A caulking gun's trigger needs two identical cross pins, 200,000 a year, through cheeks that are 14.2 mm apart inside and 22 mm over their outsides. From the middle plane, the hole is 6.0 mm through the near cheek and to 8 mm into the far side, then narrows on a 118° cone to 4.6 mm. One pin is the pivot, which turns 49° in a 13.2 mm wide frame boss under 1.2 kN, at times 1.8 kN; the other pushes 12 mm wide steel plates with 1 kN, at times 1.5 kN, and neither may work loose or squeeze the cheeks together, in rain and dust.

Bending decides the shank. At the pivot each cheek carries 600 N, about 5.7 mm outside the centre of the load on its half of the boss. That is 3.4 N·m, or 170 MPa in a 5.9 mm shank, which cold-heading steel C10C carries. At 1.8 kN it reaches 255 MPa, near yield, which needs testing. The same steel is soft enough to upset at assembly.

The shank ends in a cone that seats in the far cheek, and a 4.5 mm tail goes on through. Setting the tail then clamps only the 2.5 mm of cheek between shoulder and head, and the trigger stays free on the boss.

Both heads are 8 mm across and 1.5 mm high, with rounded rims. A 0.2 mm radius eases the corner where the shank meets its cold-headed head. The shank has only 0.05 mm of room all round, so on a sharp-edged hole this radius would hold the head about 0.07 mm off the near cheek. The trigger's designer is therefore asked for a 0.2 mm chamfer at 45° round that edge of both holes. It clears the radius even when the shank lies against one side of the hole, and the head then sits flat. Cold heading suits the volume, and zinc plating resists the rain. The pin that pushes the plates is not hardened, so it will wear slowly and needs grease.

CAD program (CadQuery, mm):

```python
"""Rivet. As set, with a flat head on each cheek."""

from math import radians, tan
import cadquery as cq

HEAD_HALF = 11
RIVET_HEAD_D, RIVET_HEAD_H, RIVET_EDGE = 8, 1.5, 0.6
RIVET_D, RIVET_HOLE, RIVET_NECK_R = 5.9, 6, 0.2
RIVET_TAIL_D = 4.5
RIVET_STEP = 8
DRILL_POINT = 118


def step_depth(d):
    """How far from the middle plane the cone in the far cheek has narrowed to d."""
    return RIVET_STEP + (RIVET_HOLE - d) / 2 / tan(radians(DRILL_POINT / 2))


top, r = HEAD_HALF + RIVET_HEAD_H, RIVET_HEAD_D / 2
tail = [(0, -top), (r, -top), (r, -HEAD_HALF), (RIVET_TAIL_D / 2, -HEAD_HALF)]
shoulder = [(d / 2, -step_depth(d)) for d in (RIVET_TAIL_D, RIVET_D)]
head = [(RIVET_D / 2, HEAD_HALF), (r, HEAD_HALF), (r, top), (0, top)]

rivet = (
    cq.Workplane("XZ")
    .polyline(tail + shoulder + head)
    .close()
    .revolve(360, (0, 0, 0), (0, 1, 0))
)
rivet = rivet.faces("<Z or >Z").edges("%CIRCLE").fillet(RIVET_EDGE)

# neck, where the shank meets the head; it needs a 0.2 chamfer on the near cheek's hole
rivet = (
    rivet.edges("%CIRCLE")
    .filter(lambda e: abs(e.radius() - RIVET_D / 2) < 1e-4 and e.Center().z > 0)
    .fillet(RIVET_NECK_R)
)

result = rivet
```
